- Holds a turning insert, and the loose pin that limits its turn, down in a valve's neck.
- Datum: a ledge in the neck, 22.4 mm inside, on which this part seats; heights upwards.
- Neck: 24.0 mm plain bore to 1.5 mm, then M25 x 1 up to 5.2 mm.
- Insert: a 22.2 mm collar ends 0.1 mm under the datum; its 18.9 mm shank passes up through this part and turns by 125 degrees. The 3 mm pin stands half in the collar's rim, at radius 11.05 mm, and ends level with the collar's top.
- A scale ring sweeps over the top at 5.3 mm.
- Load: 25 bar on a 21 mm seal lifts the insert with 866 N, or 1,300 N at proof pressure.
- It is tightened to 15 N m from above, and must stay put when the insert is turned with about 1.7 N m.
- 50,000 a year; up to 120 °C, outside the water.

A threaded ring does this job: it seats hard on the ledge, while the collar keeps its 0.1 mm of play below. Tightening to 15 N m therefore doesn't clamp the insert. Under pressure the collar rises against the ring, and turning the insert then drags on it with at most 1.7 N m, far less than loosens a ring tightened to 15 N m.

It is turned from C360 brass bar. The height of 5.2 mm leaves 0.1 mm under the scale. A plain nose, 23.7 mm in diameter and 1.7 mm long, passes the unthreaded bore and reaches the ledge. Above it 3 mm of full M25 x 1 thread is left. Tightening loads it with about 15/(0.2 x 0.025) = 3,000 N, proof pressure with up to 1,300 N more. With half its length taken as metal, the shear is 4,300/(π x 24 x 3 x 0.5) = 38 MPa.

The 19 mm hole clears the shank and still covers collar and pin. A slot across the top, 3 mm wide and 1.5 mm deep, takes the tightening tool without adding height.

CAD program (CadQuery, mm):

```python
"""Bonnet. Tightened to 15 N m on a ledge in the neck; it traps the insert's collar and the stop pin."""

import cadquery as cq

BONNET_M = (25, 1)
RUN_OUT = 1.5
EDGE = 0.5
PLAY = 0.1
NECK_Z = 65.5
LEDGE_Z = 55
PIN_L = 4
INSERT_COLLAR = (22.2, PIN_L)
SHANK_D = 19
SLOT = (3, 1.5)
SCALE_T = 1
SCALE_Z = NECK_Z - PLAY - SCALE_T
BONNET_Z = LEDGE_Z + INSERT_COLLAR[1] + PLAY


def section(outline):
    """The half section of a turned shape, in the XZ plane."""
    return cq.Workplane("XZ").polyline([(d / 2, z) for d, z in outline]).close()


def turn(outline):
    """A solid of revolution about Z; its ends are flat."""
    ends = [(0, z) for d, z in (outline[-1], outline[0]) if d]
    return section(outline + ends).revolve(360, (0, 0, 0), (0, 1, 0))


def minor(thread):
    return thread[0] - thread[1]


BONNET_H, BONNET_NOSE = SCALE_Z - PLAY - BONNET_Z, RUN_OUT + 0.2
BONNET = [(minor(BONNET_M) - 0.3, 0), (minor(BONNET_M) - 0.3, BONNET_NOSE), (BONNET_M[0], BONNET_NOSE + EDGE), (BONNET_M[0], BONNET_H)]

slot = (
    cq.Workplane("XY", origin=(0, 0, BONNET_H - SLOT[1]))
    .box(BONNET_M[0] + 1, *SLOT, centered=(True, True, False))
)

bonnet = turn(BONNET).faces(">Z").workplane(origin=(0, 0, 0)).hole(SHANK_D).cut(slot)

result = bonnet
```
